Belt tension on a robot's tilt drive is set by shifting the motor, and this part carries the motor while it shifts. The datum is the motor's shaft. The motor has a 110 mm pilot, a 12 mm flange with four 9 mm holes on a 145 mm circle, and hangs through a 184 mm opening in an aluminium face. That face has M8 threads at (±74, ±73) mm, x being the direction of the belt. The shaft must move 3 mm each way along x. A cover leaves room inside a half circle of 123 mm radius, centred 6 mm beyond the shaft on the side away from the other pulley. Three pockets for the cover's screws reach into that room: one at the end, to 104 mm from the same centre, and one on each side by the shaft, to 104 mm from the belt's centre line. The motor gives 37.5 N m at its peak on a pulley of 38 mm radius. We need 300 a year.

The peak belt pull is 37.5/0.038, about 1 kN, which four clamped M8 hold easily by friction. What matters is a flat seat, a true pilot and an easy adjustment.

I laser-cut S235, 10 mm thick. The motor's screws come up through its flange into threads in the plate, and in steel 8 mm of engagement is enough for M8. Aluminium would want a thicker plate.

At 192 × 186 mm the plate spans the 184 mm opening and bears mainly at its corners, where the screws are. Four slots, 9.5 mm wide with 6 mm between their end centres, give the 3 mm each way. Square corners would reach 132 mm from the cover's centre and hit it; rounded to 34 mm they stay within 118 mm. The straight edges stay within 93 mm and pass the screw pockets with 11 mm to spare.

The laser leaves the pilot hole 4 mm small, and milling brings it to fit. Zinc plating protects the sliding faces.

CAD program (build123d, mm):

```python
"""Motor plate."""

import math
from collections import namedtuple
from build123d import *

UP = (0, 0, 1)
DOWN = (0, 0, -1)
REAR = (1, 0, 0)
FAR = (0, 1, 0)
ORIGIN = (0, 0, 0)
PITCH = {3: 0.5, 4: 0.7, 5: 0.8, 6: 1, 8: 1.25, 10: 1.5, 12: 1.75, 16: 2, 20: 2.5, 24: 3}  # ISO 261 coarse
CLEAR = {3: 3.4, 4: 4.5, 5: 5.5, 6: 6.6, 8: 9, 10: 11, 12: 13.5, 16: 17.5, 20: 22}  # ISO 273 medium
LEAD_IN = 1
Seat = namedtuple("Seat", "name at way d depth island mouth", defaults=(0, 0))  # round pocket with its floor at "at"; mouth: height of a fit's lead-in
Flat = namedtuple("Flat", "name at way w h depth")  # faced pad
Slot = namedtuple("Slot", "name at way along length width depth")  # with round ends
Scallops = namedtuple("Scallops", "name points way at d depth")  # seats behind a flange, cut from its rim by a disc of that diameter with its centre on each point
Holes = namedtuple("Holes", "name points way d depth kind fine", defaults=("drill", None))  # kind: drill, deep, tap, ream or sink; fine: a pitch that is not the coarse one


def frame(at, way=UP, x=None):
    return Plane(origin=at, z_dir=way, x_dir=x or (FAR if abs(Vector(way).X) > 0.99 else REAR)).location


def spot(place, *point):
    return (place * Pos(*point)).position


def polar(radius, angle):
    return radius * math.cos(math.radians(angle)), radius * math.sin(math.radians(angle))


def circle(at, way, d, count, start=0):
    """Points on a bolt circle; count may be a list of angles."""
    angles = count if isinstance(count, list) else [360 * k / count for k in range(count)]
    return [spot(frame(at, way), *polar(d / 2, start + a)) for a in angles]


Motor = namedtuple("Motor", "square corner flange body cap_d cap pilot circle screw shaft shaft_l key hub seal socket")
SMALL = Motor(130, 165, 12, 195, 90, 50, 110, 145, 8, 22, 55, 6, 40, (40, 62, 7), 82)  # sizes of the 2 kW motor; the 3.8 kW motor on this plate has the same flange, pilot and screws, and a longer body
MOTOR_PLATE, MOTOR_PLATE_SCREWS, TENSION = (192, 186, 10), [(x, y) for x in (-74, 74) for y in (-73, 73)], 6


def beneath(at, way, depth):
    return Vector(at) - Vector(way) * depth


def fit(name, at, way, d, depth):
    """A bore with a lead-in, from its mouth at "at"."""
    return Seat(name, beneath(at, way, depth), way, d, depth + 0.5, 0, depth)


MOTOR_PLATE_CUTS = [fit("motor pilot", ORIGIN, DOWN, SMALL.pilot, MOTOR_PLATE[2] + 0.5), Holes("motor screws", circle(ORIGIN, DOWN, SMALL.circle, 4, 45), DOWN, 8, MOTOR_PLATE[2] + 3, "tap")]


def chamfered(corners):
    """The corners with each chamfer written out as two."""
    out = []
    for k, c in enumerate(corners):
        if len(c) > 2 and c[2] < 0:
            for other in (corners[k - 1], corners[(k + 1) % len(corners)]):
                share = -c[2] / math.dist(c[:2], other[:2])
                out.append((c[0] + (other[0] - c[0]) * share, c[1] + (other[1] - c[1]) * share))
        else:
            out.append(c)
    return out


def outline(corners):
    corners = chamfered(corners)
    if sum(a[0] * b[1] - a[1] * b[0] for a, b in zip(corners, corners[1:] + corners[:1])) < 0:
        corners = corners[::-1]
    bends = []
    for k, c in enumerate(corners):
        here = Vector(*c[:2])
        back, on = ((Vector(*other[:2]) - here).normalized() for other in (corners[k - 1], corners[(k + 1) % len(corners)]))
        half = math.radians(back.get_angle(on)) / 2
        bends.append([here + back * (c[2] / math.tan(half)), here + (back + on).normalized() * (c[2] / math.sin(half) - c[2]), here + on * (c[2] / math.tan(half))] if len(c) > 2 else [here])
    with BuildSketch() as sketch:
        with BuildLine():
            for k, bend in enumerate(bends):
                assert (bend[0] - bends[k - 1][-1]).dot(Vector(*corners[k][:2]) - Vector(*corners[k - 1][:2])) > 0, f"radii overlap at {corners[k]}"
                Line(bends[k - 1][-1], bend[0])
                if len(bend) > 1:
                    ThreePointArc(*bend)
        make_face()
    return sketch.sketch


def oblong(x0, x1, y0, y1, radius):
    return outline([(x0, y0, radius), (x1, y0, radius), (x1, y1, radius), (x0, y1, radius)])


def turned(profile, at=ORIGIN, way=UP):
    with BuildPart() as body:
        revolve(Plane.XZ * outline(profile), Axis.Z)
    return frame(at, way) * body.part


def rod(d, z0, z1, at=ORIGIN, way=UP, bore=0):
    return turned([(bore / 2, z0), (d / 2, z0), (d / 2, z1), (bore / 2, z1)], at, way)


def prism(sketch, at, way, length):
    with BuildPart() as body:
        extrude(sketch, amount=length, dir=UP)
    return frame(at, way) * body.part


def pilot_hole(cut):
    """Diameter and depth of the drill that makes or prepares a hole."""
    if cut.kind == "tap":
        pitch = cut.fine or PITCH[cut.d]
        return {8: 6.8, 12: 10.2}.get(cut.d, cut.d - pitch), cut.depth + 2.5 * pitch
    return (round(cut.d - 0.3, 1), cut.depth + 2) if cut.kind == "ream" else (cut.d, cut.depth)


def slot_mouth(cut):
    with BuildSketch(Plane(frame(cut.at, cut.way, cut.along))) as mouth:
        SlotOverall(cut.length, cut.width)
    return mouth.sketch


def removed(cut):
    """The solids that a machined feature takes away."""
    if isinstance(cut, Slot):
        return [Solid.extrude(slot_mouth(cut).face(), Vector(cut.way) * -cut.depth)]
    if isinstance(cut, Scallops):
        return [rod(cut.d, -cut.depth, 0, p, cut.way) for p in cut.points]
    if isinstance(cut, Flat):
        return [prism(oblong(-cut.w / 2, cut.w / 2, -cut.h / 2, cut.h / 2, 20), cut.at, cut.way, cut.depth)]
    if isinstance(cut, Seat):
        r, ri = cut.d / 2, cut.island / 2
        outer = [(r, cut.mouth - LEAD_IN), (r + LEAD_IN, cut.mouth), (r + LEAD_IN, cut.depth)] if cut.mouth and not ri else [(r, cut.depth)]
        inner = [(ri - LEAD_IN, cut.depth), (ri - LEAD_IN, cut.mouth), (ri, cut.mouth - LEAD_IN)] if cut.mouth and ri else [(ri, cut.depth)]
        return [turned([(ri, 0), (r, 0), *outer, *inner], cut.at, cut.way)]
    d, depth = pilot_hole(cut)
    tip = 0 if cut.kind == "sink" else d / 2 * math.tan(math.radians(31 if cut.kind == "deep" else 20))
    step = [(d / 2, -cut.depth), (cut.d / 2, -cut.depth)] if d != cut.d else []
    hole = turned([(0, -depth - tip), (d / 2, -depth), *step, (cut.d / 2, 0.5), (0, 0.5)])
    return [frame(p, cut.way) * hole for p in cut.points]


def machine(cuts):
    if cuts:
        add([solid for cut in cuts for solid in removed(cut)], mode=Mode.SUBTRACT)


def motor_plate_blank():
    with BuildSketch() as blank:
        RectangleRounded(*MOTOR_PLATE[:2], 34)
        with Locations(MOTOR_PLATE_SCREWS):  # slots to tension the belt
            SlotCenterToCenter(TENSION, CLEAR[8] + 0.5, mode=Mode.SUBTRACT)
        Circle(SMALL.pilot / 2 - 2, mode=Mode.SUBTRACT)
    return blank.sketch


with BuildPart() as plate:
    extrude(motor_plate_blank(), amount=MOTOR_PLATE[2])
    machine(MOTOR_PLATE_CUTS)

result = plate.part
```
